A cable outlet is screwed on top of a motor's body, and the joint must keep out water jets (IP55). Positions are from the point midway between the outlet's two M2.5 screws, which stand 11.5 mm to each side.

- The outlet's foot is 31 mm wide. It reaches 16 mm forward and 9.5 mm back, and narrows at the front.
- A grommet with a flange of 10 mm lines the cable hole, 2 mm back.
- Round each screw the outlet has a metal stop, 12 x 5.2 mm, lying front to back and centred 1.5 mm back. The stops hold outlet and body 1.15 mm apart.
- The body has a seam across it 7.5 mm forward, with a step of up to 0.2 mm.
- A block 13.4 x 5.6 mm, centred 7.3 mm forward, presses on the seal there.
- The two small screws supply all of the squeeze.
- Oil may splash it.
- 10,000 a year.

The seal is flat, so it is cut from nitrile sheet, which bears oil. At 1.5 mm thick it is squeezed by 0.35 mm when the stops seat. A step of 0.2 mm in the body then still leaves 0.15 mm of squeeze on the low side; thinner sheet with less squeeze would open there.

The outline follows the outlet's foot and stands about 0.5 mm beyond its sides. A 10 mm hole takes the grommet's flange.

Each stop passes through an oval window, 20 x 5.8 mm. The windows are much longer than the stops on purpose: less rubber lies under the outlet, so two M2.5 screws can squeeze what remains. About 1.6 mm stays outside each window and 3.6 mm between window and cable hole.

The middle of the sheet is left whole in front of the hole. There the block presses it over the seam and 3 mm behind it, which closes the seal round the cable hole on one side of the seam.

The model, in FreeCAD:

```python
"""Power gasket."""

import math
import FreeCAD as App
import Part
from FreeCAD import Vector

POST_HOLE = 2.7
OUTLET_GASKET_T = 1.5
GROMMET_FLANGE = (10, 0.7)
POWER_SCREW_X = 11.5
POWER_WAY_Y = 2
POWER_FOOT = [(10.8, -16), (15.5, -13), (15.5, 8), (13.5, 9.5)]  # right half, from the nose back
POWER_WINDOW = (20, 5.8, -2)  # length, width and middle: clears a stop, and leaves lands that two small screws can squeeze


def symmetric(half, radius=1.0):
    """An outline with rounded corners, from the corners of its right half."""
    corners = [Vector(x, y, 0) for x, y in half + [(-x, y) for x, y in half[::-1]]]
    arcs = []
    for i, corner in enumerate(corners):
        back = (corners[i - 1] - corner).normalize()
        ahead = (corners[(i + 1) % len(corners)] - corner).normalize()
        inward = (back + ahead).normalize()
        half_angle = back.getAngle(ahead) / 2
        setback = radius / math.tan(half_angle)
        arcs.append((
            corner + back * setback,
            corner + inward * (radius / math.sin(half_angle) - radius),
            corner + ahead * setback,
        ))
    edges = []
    for i, (start, middle, end) in enumerate(arcs):
        edges.append(Part.Arc(start, middle, end).toShape())
        edges.append(Part.LineSegment(end, arcs[(i + 1) % len(arcs)][0]).toShape())
    return Part.Face(Part.Wire(edges))


def disc(radius, x, y):
    return Part.Face(Part.Wire(Part.makeCircle(radius, Vector(x, y, 0))))


def power_ovals(length, width, y):
    """An oval round each of the power outlet's screws, lying along the lead."""
    r = width / 2
    s = length / 2 - r
    ovals = []
    for x in (-POWER_SCREW_X, POWER_SCREW_X):
        a = Vector(x + r, y - s, 0)
        b = Vector(x + r, y + s, 0)
        c = Vector(x - r, y + s, 0)
        d = Vector(x - r, y - s, 0)
        ovals.append(Part.Face(Part.Wire([
            Part.LineSegment(a, b).toShape(),
            Part.Arc(b, Vector(x, y + length / 2, 0), c).toShape(),
            Part.LineSegment(c, d).toShape(),
            Part.Arc(d, Vector(x, y - length / 2, 0), a).toShape(),
        ])))
    return Part.makeCompound(ovals)


def outlet_gasket_outline(foot, screw_x, way_y=0):
    outline = symmetric([(x + 0.5, y + math.copysign(0.4, y)) for x, y in foot], radius=2.5)
    outline = outline.cut(disc(GROMMET_FLANGE[0] / 2, 0, way_y))
    for x in (-screw_x, screw_x):
        outline = outline.cut(disc(POST_HOLE / 2, x, 0))  # for M2.5; the windows, cut later, swallow these holes
    return outline


up = Vector(0, 0, OUTLET_GASKET_T)
gasket = outlet_gasket_outline(POWER_FOOT, POWER_SCREW_X, POWER_WAY_Y).extrude(up)
gasket = gasket.cut(power_ovals(*POWER_WINDOW).extrude(up))

result = gasket
Part.show(result)
```
